Two of these run from side to side under the sheet-steel deck of a 30 kg benchtop machine that stands on four corner feet, and they keep the deck from sagging. Measured from the deck's underside, the 3 mm deck is flat over 440 mm between the bends of its side edges, those edges hang down 17 mm, and a strip 100 mm wide is free of holes and nuts at each place. Everything on the deck weighs about 240 N with a payload, shared between the two; the machine is used indoors, and 100 pieces are needed a year.

Each piece has to carry about 120 N across the deck in a space only 17 mm deep. Cold-formed S235 channel does this with one saw cut per end, and it welds readily to the steel deck.

I choose a 40 x 15 x 2 mm section. Its 40 mm web lies flat on the deck for welding and its legs point down, ending 2 mm above the deck's lower edge. The legs supply the stiffness: the channel has a second moment of about 2,500 mm⁴, against 90 mm⁴ for the 40 mm strip of deck above it. With 120 N at mid-span the channel alone would bend about 0.4 mm, and the deck helps it.

The length is 436 mm, which leaves 2 mm at each end before the deck's bends begin. There are no holes, so it can be turned end for end. It is powder coated together with the deck after welding.

The model, in CadQuery:

```python
"""Stiffener, drawn upside down: the web's face that lies on the deck is at z = 0, and the legs point up."""

import cadquery as cq

STIFFENER_W = 40
STIFFENER_H = 15
STIFFENER_T = 2
STIFFENER_L = 436

result = (
    cq.Workplane("YZ")
    .moveTo(-STIFFENER_W / 2, 0)
    .lineTo(STIFFENER_W / 2, 0)
    .lineTo(STIFFENER_W / 2, STIFFENER_H)
    .lineTo(STIFFENER_W / 2 - STIFFENER_T, STIFFENER_H)
    .lineTo(STIFFENER_W / 2 - STIFFENER_T, STIFFENER_T)
    .lineTo(STIFFENER_T - STIFFENER_W / 2, STIFFENER_T)
    .lineTo(STIFFENER_T - STIFFENER_W / 2, STIFFENER_H)
    .lineTo(-STIFFENER_W / 2, STIFFENER_H)
    .close()
    .extrude(STIFFENER_L / 2, both=True)
)
```
